- Guards a belt drive on the flat side of a welding robot's forearm. One piece should fit both sides; 240 a year.
- Datum: the wrist's axis at the forearm's side face, with x toward the wrist's end.
- Wrist pulley: 39 mm across its rims, at x = 0. Round it stand six screw heads, 7 mm wide and 4 mm high, on a circle of 94 mm. Motor pulley: at x = −187.5 on one side and −268.7 on the other, on a flush plate 96 x 72 mm with screw heads 4 mm high.
- Pulleys and shafts end 14 mm above the face.
- M3 threads in the face: (−327, ±47), (−195, ±47), (−60, ±47) and (47, 0).
- The forearm is 120 mm high with round edges, which leave a flat face about 109 mm high. Keep within 20 mm of it, as the arm works between clamps.
- Hot spatter, grinding dust and knocks.

Spatter rules out thin plastic here, so I mill the cover from 6061-T6 plate. Its outline is the same above and below the centre line, so one piece turns over to fit either side, and it is long enough for the farther motor.

It measures 395 x 112 x 18 mm, with a round end of radius 56 about the wrist's axis. The hollow is 15.5 mm deep, which leaves 1.5 mm over the shafts and a roof of 2.5 mm. The side walls are 4 mm thick. The long ones hang about 1.5 mm over the forearm's round edges and bear on the other 2.5 mm. Inside corners have a radius of 3.1 mm, so a 6 mm cutter clears them without stopping.

Seven bosses of 11 mm reach down to the face. The M3 heads are sunk to 4 mm above it, so short screws hold the cover and nothing sticks out. The outer edge is rounded by 6 mm to slide off clamps and hoses.

The model, in build123d:

```python
"""Side cover."""

from build123d import *

CLEAR = {3: 3.4, 4: 4.5, 5: 5.5, 6: 6.6, 8: 9, 10: 11, 12: 13.5, 16: 18}
SUNK = {3: 6.5, 4: 8, 5: 10, 6: 11, 10: 18, 12: 20}
CENTRE = [(0, 0)]
FOREARM = 805
CAP_COVER_BOLT = [(47, 0)]
SIDE_COVER_X, SIDE_COVER_R, SIDE_COVER_H = 466, 56, 18
SIDE_COVER_BOLTS = [(x, z) for x in (478, 610, 745) for z in (-47, 47)] + [(FOREARM + x, z) for x, z in CAP_COVER_BOLT]
WAYS = {"+X": (1, 0, 0), "-X": (-1, 0, 0), "+Y": (0, 1, 0), "-Y": (0, -1, 0), "+Z": (0, 0, 1), "-Z": (0, 0, -1)}


def at(way, x=0, y=0, z=0):
    """The work plane through a point that looks that way."""
    return Plane((x, y, z), x_dir=(0, 1, 0) if way[1] == "X" else (1, 0, 0), z_dir=WAYS[way])


def disc(plane, d, spots=CENTRE):
    with BuildSketch(plane) as sketch:
        with Locations(*spots):
            Circle(d / 2)
    return sketch.sketch


def shifted(spots, x, y):
    return [(a + x, b + y) for a, b in spots]


def sunk(plane, spots, steps):
    """Round cuts into a face; steps is their (radius, depth) contour."""
    contour = [(0, 0), *steps, (0, steps[-1][1])]
    cutter = Solid.revolve(Face(Wire.make_polygon([(r, 0, -depth) for r, depth in contour])), 360, Axis.Z)
    add([cutter.moved(plane.location * Pos(*spot)) for spot in spots], mode=Mode.SUBTRACT)


def counterbored(plane, spots, m, head, depth):
    """Clearance holes with the heads let in."""
    sunk(plane, spots, [(SUNK[m] / 2, 0), (SUNK[m] / 2, head), (CLEAR[m] / 2, head), (CLEAR[m] / 2, depth)])


def side_cover_outline(z, less):
    with BuildSketch(Plane.XY.offset(z)) as sketch:
        long = FOREARM - SIDE_COVER_X - less
        with Locations((-long / 2, 0)):
            Rectangle(long, 2 * (SIDE_COVER_R - less))
        fillet(sketch.vertices().group_by(Axis.X)[0], 18 - less)
        Circle(SIDE_COVER_R - less)
    return sketch.sketch


with BuildPart() as cover:
    spots = shifted(SIDE_COVER_BOLTS, -FOREARM, 0)
    extrude(side_cover_outline(0, 0), SIDE_COVER_H)
    fillet(cover.faces().sort_by(Axis.Z)[-1].edges(), 6)
    hollow = offset(side_cover_outline(0, 4 + 3.1) - disc(Plane.XY, 11 + 2 * 3.1, spots), 3.1, mode=Mode.PRIVATE)  # round inside corners
    extrude(hollow, SIDE_COVER_H - 2.5, dir=(0, 0, 1), mode=Mode.SUBTRACT)
    counterbored(at("+Z", z=SIDE_COVER_H), spots, 3, SIDE_COVER_H - 4, SIDE_COVER_H)

result = cover.part
```
